- A conveyor drum's supply cable enters through its hollow, fixed shaft. This part stops hose water from following the cable into the drum, and oil from coming out.
- Datum: the shaft's end face. A 9 mm bore runs in from there, straight for 45 mm.
- The cable has a round jacket, 7 mm across, and lies on the bore's axis.
- A cap covers the shaft's end. Its pocket is 12 mm wide and its floor lies 2 mm beyond the datum. The cable leaves through a slot in that floor, about 8 mm wide.
- The part is threaded onto the cable first and pushed into the bore last, before the cap goes on.
- Pressure: 0.3 bar from inside when warm, hose jets from outside. Nothing moves in use.
- Oil and up to 80 °C.
- Yearly need: 20,000.

Between jacket and bore there is a ring-shaped gap 1 mm wide, to be closed against pressure from both sides. A nitrile plug does it, since it stands oil at 80 °C.

The plug's hole is 7 mm, so it slides along the jacket by hand. Its outside is 9.6 mm, which makes the wall 1.3 mm. The bore squeezes that to 1 mm, so the rubber presses on jacket and steel together. The 10 mm body ends free in the bore, where the displaced rubber can lengthen. A 0.6 mm chamfer brings its tip down to 8.4 mm, to start it in the bore.

The head is 11.6 mm across: too wide for the shaft's bore and for the cap's slot. Jets can't drive the plug in, and inner pressure can't push it out. At 1.6 mm thick the head fits the 2 mm space under the cap.

Compression moulding parts at the head's outer end, away from the sealing faces.

The part in build123d (millimetres):

```python
"""Cable seal. Squeezed round the cable's jacket in the duct; its head is shut in between the shaft's end and the cap."""

from build123d import *

CABLE_D = 7
BUNG_D, BUNG_L, BUNG_HEAD, BUNG_HEAD_L = 9.6, 10, 11.6, 1.6
UP = (Align.CENTER, Align.CENTER, Align.MIN)
DOWN = (Align.CENTER, Align.CENTER, Align.MAX)

with BuildPart() as seal:
    Cylinder(BUNG_D / 2, BUNG_L, align=UP)
    chamfer(seal.edges().sort_by(Axis.Z)[-1], 0.6)
    Cylinder(BUNG_HEAD / 2, BUNG_HEAD_L, align=DOWN)
    Hole(CABLE_D / 2)

result = seal.part
```
